Three identical layers close the back of an oven chamber's insulating jacket, filling 30 mm of depth. Tubes and terminals pass through, and hot air should not leak out beside them. Datum: the chamber's axis, x right and z up, seen from the front, in mm.
- Jacket's end: x ±202.5, z -202.5 to 212.5.
- Tubes of 20 at (-100, 30) and (-100, 76).
- Lamp port of 42 at (0, 95); beyond the first layer its sleeve is 36.
- Heater ends of 6.5 at (±105, ±155.75) and (±145.75, ±105).
- Sensor tubes of 5.5 at (-145.25, ±9.5).
- Hexagon pillars, 7 across flats, at x ±56 and z -80, 0 and 110. Parts screwed to them hold the layers on.
- Earth post of 10 at (20, -130).
- All these are in place first. The chamber runs at 200 °C.
- 3,000 layers a year.

Twenty things pass through this face, so it needs a material that closes round them and doesn't crumble as it is pushed on. I use needled E-glass felt, 10 mm thick and faced with aluminium foil, which stands 550 °C.

Three thin layers go over the tubes one at a time, more easily than a single 30 mm block would. They share one outline and one set of holes, so one steel-rule die cuts them all.

The sheet is 405 x 415 and covers the ends of the side, roof and floor insulation. Its holes have the same diameter as what passes through them, with no clearance, so the felt hugs each one. The pillars' holes are 7 mm, and their hexagon corners press into the felt.

The lamp is the exception. Every layer needs 42 mm there if one die is to serve, which leaves 3 mm of air round the 36 mm sleeve in the two outer layers. The first layer still closes on the port.

The model, in CadQuery:

```python
"""Back insulation. Each hole hugs what passes through it, so that no air leaves the jacket; at the lamp only the first layer does."""

import cadquery as cq

NUT = {3: (5.5, 2.4), 4: (7, 3.2), 6: (10, 3), 8: (13, 6.8), 10: (16, 5), 16: (19, 6), 20: (24, 5)}  # across flats, high
CHAMBER_W = 280
CHAMBER_H = 300
WALL = 2.5
LINER_W = CHAMBER_W + 2 * WALL
LINER_H = CHAMBER_H + 2 * WALL
ANGLE = 20
HEATER_D = 6.5
HEATER_PITCH = 42
HEATER_X = 2.5 * HEATER_PITCH
POCKET_D = 5.5
POCKET_Z = 9.5
POCKETS = {name: (-(LINER_W + POCKET_D) / 2, s * POCKET_Z) for name, s in (("probe", -1), ("cut-out", 1))}  # the sensor tubes, side by side on the chamber's left wall
SLAB_T = 40
FELT_T = 10
FELT_LAYERS = 3
PACK_T = FELT_LAYERS * FELT_T
CORE_W, CORE_H = LINER_W + 2 * ANGLE, LINER_H + 2 * ANGLE  # over the stiffeners
JACKET_W, JACKET_H, JACKET_Z = CORE_W + 2 * SLAB_T, CORE_H + SLAB_T + PACK_T, (SLAB_T - PACK_T) / 2
STUB_D = 20
STUBS = {"pump": (-100, 30), "gauge": (-100, 76)}
LAMP_AT = (0, 95)
LAMP_PORT_D = 42
TERMINAL_Z = -80
TERMINAL_PILLARS = (-56, 56)
EARTH_POST_AT = (20, -130)
EARTH_POST_D = 10
PILLAR_ROWS = (TERMINAL_Z, 0, 110)  # heights of the three pairs of pillars
PILLAR_SEATS = [(x, z) for z in PILLAR_ROWS for x in TERMINAL_PILLARS]
HEATER_ENDS = [(a * x, b * z) for x, z in ((HEATER_X, (LINER_H + HEATER_D) / 2), ((LINER_W + HEATER_D) / 2, HEATER_X)) for a in (-1, 1) for b in (-1, 1)]
FELT_HOLES = [(STUB_D, STUBS.values()), (LAMP_PORT_D, [LAMP_AT]), (HEATER_D, HEATER_ENDS), (POCKET_D, POCKETS.values()), (NUT[4][0], PILLAR_SEATS),
              (EARTH_POST_D, [EARTH_POST_AT])]

back = cq.Workplane("XZ").center(0, JACKET_Z).rect(JACKET_W, JACKET_H).extrude(-FELT_T)
for d, places in FELT_HOLES:
    back = back.cut(cq.Workplane("XZ").pushPoints(list(places)).circle(d / 2).extrude(-FELT_T))

result = back
```
